An air manifold in a valve drive needs its foot closed, and a place for the two air fittings. Sixty a year.

The foot is flat, 64 mm wide and 34 deep. Measure x from its middle and depth from its front edge. At x = ±16.5 it has two recesses, 22 mm wide and 1.5 deep, centred 12.5 mm back, each with an 18 x 2 mm O-ring. The manifold's air ways open inside the rings, 18 mm back. The fittings are G1/8 with 6 mm of thread and a 13 mm hexagon; they come from below at x = ±16.5, 9 mm back. Air reaches 0.6 MPa.

Around the plate lies the housing's bottom plate, 8 mm thick, its top level with the foot. Its notch is 67 mm wide and reaches 35.5 mm back, with 6.5 mm corner radii. The housing's front panel, screwed to the bottom plate, closes the notch 1 mm in front of the foot. Both shift 0.4 mm rearwards each time the valve clamps, and must never push on the manifold.

The plate has to seal against the manifold and stay free of the housing. At 64 x 34 mm, with 5 mm corners, it covers both recesses and leaves 1.5 mm to the notch on its three sides and 1 mm to the front panel, against 0.4 mm of movement. The panel comes nearest, to 0.6 mm.

It is milled from 6061-T6. At 8 mm it takes the fittings' 6 mm of thread and ends level with the bottom plate. Its flat top presses the O-rings into their recesses by 0.5 mm.

Each G1/8 hole opens inside its O-ring with 0.6 mm to spare. Air then crosses the shallow recess to the manifold's way, 9 mm further back, so the plate needs no cross drilling.

Air pushes down on one ring's area with 380 mm² x 0.6 MPa = 228 N, little for two M5 screws. They sit on the centre line, 7 and 23 mm back, where the manifold is solid between the recesses. Their heads are countersunk, and lie 3.5 mm or more clear of the fittings' hexagons.

The part in build123d (millimetres):

```python
"""Port plate. It closes the manifold's foot, and carries the air fittings.
Its front edge lies at y = -40, and z counts up from its underside."""

import math
from build123d import *

UP = (0, 0, 1)
SIDES = (-1, 1)
CLEARANCE = {3: 3.4, 4: 4.5, 5: 5.5, 6: 6.6, 8: 9, 10: 11}
CSINK = 2.24  # ISO 10642 head, in diameters
BOTTOM_T = 8
ROW_Y = -31
PORT_X = 16.5
PORT_THREAD = 9.73
AIR_PORTS = [(s * PORT_X, ROW_Y) for s in SIDES]
MANIFOLD_L = 64
MANIFOLD_Y = -40
MANIFOLD_W = 34
FOOT_SCREWS = [(0, -33), (0, -17)]
PORT_PLATE_R = 5


def turned(outline):
    """A solid of revolution about z from (radius, z) corners."""
    with BuildPart() as part:
        with BuildSketch(Plane.XZ):
            with BuildLine():
                Polyline(*outline, close=True)
            make_face()
        revolve(axis=Axis.Z)
    return part.part


def sink(places, way, outline):
    """Cuts a round hole of (radius, depth) steps at each place."""
    tool = turned([(0, 0), *outline] + ([(0, outline[-1][1])] if outline[-1][0] else []))
    with Locations(*[Plane(origin=place, z_dir=way) for place in places]):
        add(tool, mode=Mode.SUBTRACT)


def hole_mouth(d, lead, angle=45):
    return [(d / 2 + lead, 0), (d / 2, lead / math.tan(math.radians(angle)))] if lead else [(d / 2, 0)]


def bored(places, way, d, depth, lead=0, angle=45):
    sink(places, way, [*hole_mouth(d, lead, angle), (d / 2, depth)])


def countersunk(places, way, m, depth):
    head, shank = CSINK * m / 2, CLEARANCE[m] / 2
    sink(places, way, [(head, 0), (shank, head - shank), (shank, depth)])


with BuildPart() as part:
    with BuildSketch():
        with Locations((0, MANIFOLD_Y + MANIFOLD_W / 2)):
            RectangleRounded(MANIFOLD_L, MANIFOLD_W, PORT_PLATE_R)
    extrude(amount=BOTTOM_T)
    countersunk([(x, y, 0) for x, y in FOOT_SCREWS], UP, 5, BOTTOM_T)
    bored([(x, y, 0) for x, y in AIR_PORTS], UP, PORT_THREAD, BOTTOM_T)  # G1/8, ISO 228

result = part.part
```
